- The pivot on which the right wing of a tiny flapping robot sweeps fore and aft. It has no other bearing.
- Datum: the stroke axis; x outboard, z from the middle of the link's height.
- Fixed plates, 1.2 mm high, grip it on both faces from x = -1.10 to -0.60.
- Moving plates grip it from x = 0.60 outward. They are 1.2 high to x = 0.93, then a tapering arm: its lower edge is level at z = -0.28, and its upper edge falls from z = 0.60 to -0.20 at the tip, x = 2.75.
- Sweep: 42 degrees forward to 48 aft of straight, at 280 Hz; at rest it sits 15 degrees forward.
- It must pass 0.2 N along its length without folding.
- The plates are hot-pressed onto it flat.
- 20 a year.

Two demands pull against each other over the free 1.2 mm: thin film bends easily, thick film doesn't fold. At 0.05 mm, biaxially oriented PET strains 0.05 x 0.84 / 2.4 = 1.7% at 48 degrees, under its yield near 3%. It folds at π² x 4,500 x 1.25e-5 / 1.2² = 0.39 N, nearly twice the load. At 0.03 mm it would fold at 0.08 N; at 0.1 mm it would strain 3.5% and yield.

The film doesn't stop where the moving plates begin. It follows their outline to the tip of the arm, so that the two plates and the film bend as one piece.

It is laser-cut and laminated flat. The 15 degrees at rest come from the pull of the drive, not from a set bend. Life at 1.7% is still to be tested, since PET springs back fully only to about 1.2%.

CAD program (CadQuery, mm):

```python
"""Stroke film, drawn at rest. It runs on to the tip of the moving plates (the carrier), so that the two bend as one.

Origin: the middle of the film's inboard end, 1.10 inboard of the stroke axis; x outboard, y aft, z up.
"""

from math import cos, radians, sin, tan
import cadquery as cq

FRAME_T = 0.16
STROKE_FILM_T = 0.05
WEB_X = 6.4
STROKE_X = 7.58
LINK_H = 1.2
STROKE_GAP = 1.2
HEEL, ARM_TIP, ARM_LOW, ARM_NOSE = 0.93, 2.75, -0.28, 0.08
REST = -15
GROUND_X = WEB_X + FRAME_T / 2  # inboard end of the film and its fixed plates, from the robot's middle
CRANK_X = STROKE_GAP / 2  # where the moving plates begin, from the stroke axis
GROUND_L = STROKE_X - STROKE_GAP / 2 - GROUND_X


def flexure_radius(gap, angle):
    return gap / 2 / tan(radians(abs(angle)) / 2)


CARRIER = [(CRANK_X, -LINK_H / 2), (HEEL, -LINK_H / 2), (HEEL, ARM_LOW), (ARM_TIP, ARM_LOW),
           (ARM_TIP, ARM_LOW + ARM_NOSE), (HEEL, LINK_H / 2), (CRANK_X, LINK_H / 2)]

RADIUS = flexure_radius(STROKE_GAP, REST)


def flexure_point(offset, angle):
    """A point of the flexure, offset from the film's middle, where the film has turned by the angle."""
    r, a = RADIUS + offset, radians(abs(angle))
    return GROUND_L + r * sin(a), r * cos(a) - RADIUS


# the fixed length and the flexure, up to where the moving plates begin
half_t = STROKE_FILM_T / 2
strip = (
    cq.Workplane("XY")
    .moveTo(0, -half_t)
    .lineTo(GROUND_L, -half_t)
    .threePointArc(flexure_point(-half_t, REST / 2), flexure_point(-half_t, REST))
    .lineTo(*flexure_point(half_t, REST))
    .threePointArc(flexure_point(half_t, REST / 2), (GROUND_L, half_t))
    .lineTo(0, half_t)
    .close()
    .extrude(LINK_H / 2, both=True)
)

arm = (
    cq.Workplane("XZ")
    .polyline(CARRIER)
    .close()
    .extrude(STROKE_FILM_T / 2, both=True)
    .rotate((0, 0, 0), (0, 0, 1), REST)
    .translate((STROKE_X - GROUND_X, 0, 0))
)

result = strip.union(arm)
```
